- Joins a steel bubble funnel to the gas chamber above it, under water and gas-tight.
- Datum: top of the funnel, z = 0, on the axis. The funnel is flat out to radius 27, then falls at 34°; its throat is 46 mm.
- Four 2.9 mm tapping screws come through the funnel at radius 34, square to its slope; sealant fills the seam.
- A guard disc, 52 mm across and 1 mm thick, lies on the funnel's flat and must be held there.
- Chamber tube: 60 mm outside, lower end at z = 8.8, bored to 55 mm for 8.5 mm with a lead-in.
- O-ring available: 51 x 2 mm.
- The trapped air of a launch pushes the funnel up with 68 N.
- 50 a year.

Every working face is round, so this is a lathe part in two chuckings. PVC doesn't corrode in the lake and takes tapping screws.

The underside is a 34° cone that matches the funnel and runs out to 88 mm in diameter. That gives a broad band for sealant and room for the screws. Their 2.3 mm pilot holes stand square to the slope, 9.5 mm deep, and end inside solid plastic. A recess 52.4 mm wide and 1 mm deep traps the guard between neck and funnel without fixings of its own.

Above, a flat collar carries the tube's end. An 8 mm spigot of 54.8 mm diameter centres it. The O-ring groove is 52 mm in diameter, which stretches the ring by 2% and leaves 1.5 mm for its 2 mm cord, a squeeze of 25%. The 46 mm bore continues the throat without a step.

The model, in CadQuery:

```python
"""Neck."""

import math
import cadquery as cq

PILOT_D, PILOT_DEEP = 2.3, 9.5  # for 2.9 mm tapping screws
MOUTH_D = 400
FUNNEL_T = 0.5
FUNNEL_SLOPE = 34
FUNNEL_FLAT_R = 27
MOUTH_RING_T = 4
MOUTH_LIP_H = 4
FUNNEL_Z = MOUTH_RING_T + MOUTH_LIP_H
FUNNEL_H = (MOUTH_D / 2 - FUNNEL_FLAT_R) * math.tan(math.radians(FUNNEL_SLOPE))
HEADSPACE = 100
SUMP = 12
CEILING_Z = 254
SPIGOT_D, SPIGOT_L, LEAD_IN = 54.8, 8, 0.6
TUBE_SEAT_D = 55
ORING_GROOVE_D = 52
ORING_GROOVE_W = 2.8
THROAT_D, NECK_D, NECK_SCREW_R = 46, 90, 34
GUARD_D = 52
GUARD_T = 1
GUARD_PLAY = 0.4
NECK_Z = FUNNEL_Z + FUNNEL_H + FUNNEL_T
NECK_H = CEILING_Z - HEADSPACE - SUMP - NECK_Z
NECK_COLLAR = NECK_H - SPIGOT_L


def on_neck(bearing):
    """A screw's place on the neck's conical seat, z pointing down into the funnel."""
    drop = (NECK_SCREW_R - NECK_SEAT_R) * math.tan(math.radians(FUNNEL_SLOPE))
    turn = cq.Location((0, 0, 0), (0, 0, 1), bearing)
    return turn * cq.Location((NECK_SCREW_R, 0, -drop), (0, 1, 0), 180 + FUNNEL_SLOPE)


NECK_SEAT_R = FUNNEL_FLAT_R + FUNNEL_T * math.tan(math.radians(FUNNEL_SLOPE / 2))
NECK_BEARINGS = (45, 135, 225, 315)

NECK_FOOT = -(NECK_D / 2 - 1 - NECK_SEAT_R) * math.tan(math.radians(FUNNEL_SLOPE))
NECK_OUTSIDE = [(SPIGOT_D / 2 - LEAD_IN, NECK_H), (SPIGOT_D / 2, NECK_H - 2 * LEAD_IN), (SPIGOT_D / 2, NECK_COLLAR),
                (NECK_D / 2 - 2, NECK_COLLAR), (NECK_D / 2, NECK_COLLAR - 2), (NECK_D / 2, NECK_FOOT)]
NECK_INSIDE = [(NECK_D / 2 - 1, NECK_FOOT), (NECK_SEAT_R, 0), ((GUARD_D + GUARD_PLAY) / 2, 0), ((GUARD_D + GUARD_PLAY) / 2, GUARD_T), (THROAT_D / 2, GUARD_T), (THROAT_D / 2, NECK_H)]


def oring_groove(z):
    return (
        cq.Workplane("XY", origin=(0, 0, z - ORING_GROOVE_W / 2))
        .circle(TUBE_SEAT_D / 2)
        .circle(ORING_GROOVE_D / 2)
        .extrude(ORING_GROOVE_W)
    )


groove = oring_groove(NECK_H - SPIGOT_L / 2)
neck = (
    cq.Workplane("XZ")
    .polyline(NECK_OUTSIDE + NECK_INSIDE)
    .close()
    .revolve(360, (0, 0, 0), (0, 1, 0))
    .cut(groove)
)
for bearing in NECK_BEARINGS:
    pilot = cq.Workplane(cq.Plane(on_neck(bearing))).circle(PILOT_D / 2).extrude(PILOT_DEEP, both=True)
    neck = neck.cut(pilot)

result = neck
```
